Stamped sheets leave a desktop machine over two rubber tyres and drop onto a tray, and this part closes the tray's rear while letting the tyres sweep each sheet's tail down. Taking the tyres' shaft as datum, the tyres are 20 mm in diameter and 22 wide, centred 40 mm either side of the middle; the sheet passes 10 mm above the axis; the tray's floor is 25 mm below and ends 9.4 mm in front; and the platen, whose pad is 8 mm above the axis, begins 23 mm behind. A reflective paper sensor with a range of 2 to 10 mm looks down from 17 mm above, 6 mm in front of the axis and 63 mm right of the middle. Side plates with inner faces at ±140 mm offer screw holes 1 mm behind the axis, 17 and 30 mm below it. It carries only paper, and 400 a year are wanted.

With nothing but paper to bear, 1 mm DC01 is enough, folded once into a wall and a shelf.

The wall's face stands 9 mm in front of the axis, so the tyres show 1 mm proud of it and catch the sheet's tail. It reaches 12 mm below the tray's floor, which leaves no edge for a sheet to slip under. The shelf lies 7 mm above the axis: 1 mm under the platen's pad, so a leading edge steps down and not up. It ends 1 mm short of the platen.

Two windows, 46 mm wide, run through wall and shelf. Each clears its tyre by 3 mm on the inner side. They reach outward past the sensor's place, because the shelf would lie 10 mm below the sensor, just within its range, and could pass for paper. Tabs folded to the rear at both ends have pilot holes for tapping screws. The whole is powder coated.

CAD program (CadQuery, mm):

```python
"""Exit wall. Closes the tray at the rear; the exit tyres stand through it and sweep each sheet's tail down.

x runs across from the middle, y from the machine's front face to the rear, z up from the desk; the tyres' shaft lies at y = 230, z = 148.
"""

import math
import cadquery as cq

THIN = 1
PILOT = 2.3  # for ST2.9 tapping screws
SIDES = (-1, 1)
BAY = 140  # from the middle to each side plate
WALL_Y = 221

PATH_Z, SEAL_Y = 158, 276
WINDOW_X = (26, 72)
PLATEN_HALF = 23
PAD_TOP = PATH_Z - 2
TAB_SCREWS = [(WALL_Y + 10, 118), (WALL_Y + 10, 131)]  # tapping screws


def end_tab(start, end, height, t):
    """The tab by which the wall is screwed to the side plate at +x, with its bend; it stands from z = start to end."""
    x, y = BAY - 2 * t, WALL_Y + 2 * t  # the middle of the bend
    diagonal = t * math.sqrt(0.5)
    return (
        cq.Workplane("XY", origin=(0, 0, start))
        .moveTo(x, y - 2 * t)
        .threePointArc((x + 2 * diagonal, y - 2 * diagonal), (x + 2 * t, y))
        .lineTo(x + 2 * t, WALL_Y + height)
        .lineTo(x + t, WALL_Y + height)
        .lineTo(x + t, y)
        .threePointArc((x + diagonal, y - diagonal), (x, y - t))
        .close()
        .extrude(end - start)
        .edges("|X and >Y")
        .fillet(2)
    )


top, low = PAD_TOP - 1, 111
rear = SEAL_Y - PLATEN_HALF - 1

wall = (
    cq.Workplane("YZ")
    .moveTo(rear, top)
    .lineTo(WALL_Y + 2 * THIN, top)
    .tangentArcPoint((WALL_Y, top - 2 * THIN), relative=False)
    .lineTo(WALL_Y, low)
    .lineTo(WALL_Y + THIN, low)
    .lineTo(WALL_Y + THIN, top - 2 * THIN)
    .tangentArcPoint((WALL_Y + 2 * THIN, top - THIN), relative=False)
    .lineTo(rear, top - THIN)
    .close()
    .extrude(BAY - 2 * THIN, both=True)
)

windows = (
    cq.Workplane("XZ", origin=(0, WALL_Y, 0))
    .pushPoints([(side * sum(WINDOW_X) / 2, top - 5) for side in SIDES])
    .rect(WINDOW_X[1] - WINDOW_X[0], 20)
    .extrude(-40)
    .edges("|Y")
    .fillet(2)
)

tab = end_tab(low + 1, 137, 17, THIN)
screw_holes = cq.Workplane("YZ").pushPoints(TAB_SCREWS).circle(PILOT / 2).extrude(BAY + 1, both=True)

result = wall.cut(windows).union(tab).union(tab.mirror("YZ")).cut(screw_holes)
```
